The thumb of a prosthetic hand is pushed by a link with a spring in it. This part sits in the link's window, between that spring and the thumb's pin. Sizes are along the link, from the pin's centre at rest.

- Pin: 2.95 mm, to turn freely in a 3 mm eye.
- Link: 1.5 mm thick, held between two faces 0.1 mm clear on each side.
- Window: 8.9 mm wide, from 8 mm before the pin to 3.3 mm behind it, with 2.5 mm corners at the back. Before it lies a spring pocket, 6.8 mm wide, which ends 20 mm before the pin.
- Spring: 6.2 mm outside, 3.8 mm inside, 14 mm long at rest. It must not buckle out of the flat link.
- It gives 2 mm, from 7 to 51 N; then solid metal carries up to 190 N.
- Greased; 300 a year.

The part has to slide inside a 1.5 mm link, so it is cut from the same thickness. I use hard 301 strip, laser-cut and tumbled smooth, with only the pin's eye reamed.

The body is 8.6 mm wide, 0.3 mm less than the window. Its front edge stands 6 mm before the pin, which leaves exactly the 2 mm of give before the window's shoulders. Each shoulder overlaps by 0.9 mm. At full load they carry 190 - 51 = 139 N on 2 × 0.9 × 1.5 mm², or 51 MPa. The back is rounded to match the window's end, by which the link draws the thumb open.

A tongue 11 mm long runs through the spring and keeps it in line. At 3.3 × 1.5 mm its diagonal is 3.6 mm, inside the 3.8 mm coil. It tapers to 2.7 mm for easy threading, and still clears the pocket's end by 1 mm when the spring has given.

CAD program (build123d, mm):

```python
"""Spring strut. Hangs on the thumb's pin and slides in the thumb link's window; its tongue keeps the grip spring in line."""

import math
from build123d import *

LINK_T = 1.5
PIN_D = 3
STRUT_W = 8.6
STRUT_SEAT = 6
STRUT_BACK = 3.3
STRUT_CORNER_R = 2.5
SPRING_TONGUE_W, SPRING_TONGUE_TIP, SPRING_TONGUE_L = 3.3, 2.7, 11


def polar(r, angle):
    return Vector(r * math.cos(math.radians(angle)), r * math.sin(math.radians(angle)))


def bearing(v):
    return math.degrees(math.atan2(v.Y, v.X))


def belt(*circles):
    """The face inside a belt laid anticlockwise round circles (centre, radius); it passes those of negative radius on the other side."""
    runs = []
    for (a, ra), (b, rb) in zip(circles, circles[1:] + circles[:1]):
        a, b = Vector(a), Vector(b)
        out = polar(1, bearing(b - a) - math.degrees(math.acos((ra - rb) / (b - a).length)))
        runs.append((a + out * ra, b + out * rb))
    edges = []
    for (p, q), (r, _) in zip(runs, runs[1:] + runs[:1]):
        edges.append(Edge.make_line(p, q))
        if (r - q).length > 1e-6:
            edges.append(Edge.make_tangent_arc(q, (q - p).normalized(), r))
    return Face(Wire(edges))


def strut_body(front, width):
    """From so far before its pin to its back, where the corners are rounded."""
    return belt(((-front, -width / 2), 0), *((Vector(STRUT_BACK - STRUT_CORNER_R, side * (width / 2 - STRUT_CORNER_R)), STRUT_CORNER_R) for side in (-1, 1)), ((-front, width / 2), 0))


root, tip = Vector(-STRUT_SEAT, SPRING_TONGUE_W / 2), Vector(-STRUT_SEAT - SPRING_TONGUE_L, SPRING_TONGUE_TIP / 2)
with BuildPart() as strut:
    with BuildSketch():
        add(strut_body(STRUT_SEAT, STRUT_W))
        Polygon(root, tip, (tip.X, -tip.Y), (root.X, -root.Y), align=None)
        Circle(PIN_D / 2, mode=Mode.SUBTRACT)
    extrude(amount=LINK_T)

result = strut.part
```
